- Holds an equipment shelf above the bottom plate of an indoor robot. Some of these shelves carry swivel castors.
- Gap between the plate's top and the shelf's underside: 53.24 mm, faces parallel.
- Below: an M5 countersunk screw comes up through the plate and reaches 11.2 mm into the part.
- Above: the M5 stud of a further post comes down through the shelf and reaches 9.2 mm in, on the same axis.
- Load: with the castors at their full 75 kg, up to 670 N on one of these parts, pulling or pushing along the axis.
- It must be possible to hold the part while either thread is tightened.
- Eight in each robot, 1,600 a year.

A plain column with a thread in each end does this job. I saw it from 12.7 mm hexagon bar in 6061-T6, face it to 53.24 mm and tap both ends. The bar's own flats take a spanner, so nothing has to be milled.

Each M5 thread is 14 mm deep, which takes the 11.2 mm of the screw and the 9.2 mm of the stud without bottoming. The drilled holes run 3 mm further for the tap's lead. That leaves 19 mm of solid bar between them.

Strength doesn't decide the size. 670 N over the 120 mm² left around a thread is 6 MPa, and in the M5 screw's 14.2 mm² it is 47 MPa. The width gives a broad seat under plate and shelf. Both ends are alike, so the part can't be fitted the wrong way up.

The model, in build123d:

```python
"""Lower standoff."""

from build123d import *

PLATE = 4.76
SKIRT_Z = 42
FLOOR_TOP = SKIRT_Z + PLATE
CASTOR_H = 100
HEX = 12.7
Z = Vector(0, 0, 1)
DOWN = (Align.CENTER, Align.CENTER, Align.MAX)
CUT = Mode.SUBTRACT


def facing(x, y, z, way):
    """A place whose own z points that way."""
    return Plane((x, y, z), z_dir=way).location


def half_section(points):
    """Half the section of a turned piece: (radius, z)."""
    with BuildSketch(Plane.XZ) as half:
        Polygon(*points, align=None)
    return half.sketch


TAP_DEPTH = 14
LOWER_L = CASTOR_H - FLOOR_TOP


def blind_threads(places, size, depth):
    """Threads and the drilled holes beyond them; each place's z points out of the piece."""
    with Locations(*places):
        Cylinder(size / 2, depth, align=DOWN, mode=CUT)
        Cylinder({4: 3.3, 5: 4.2, 6: 5}[size] / 2, depth + 3, align=DOWN, mode=CUT)


length = LOWER_L
stud = 0

with BuildPart() as post:
    with BuildSketch():
        RegularPolygon(HEX / 2, 6, major_radius=False)
    extrude(amount=length)
    blind_threads([facing(0, 0, length, Z)], 5, TAP_DEPTH)
    if stud:
        revolve(half_section([(0, 0), (1.9, 0), (1.9, -1.6), (2.5, -1.6), (2.5, 0.6 - stud), (1.9, -stud), (0, -stud)]), Axis.Z)
    else:
        blind_threads([facing(0, 0, 0, -Z)], 5, TAP_DEPTH)

result = post.part
```
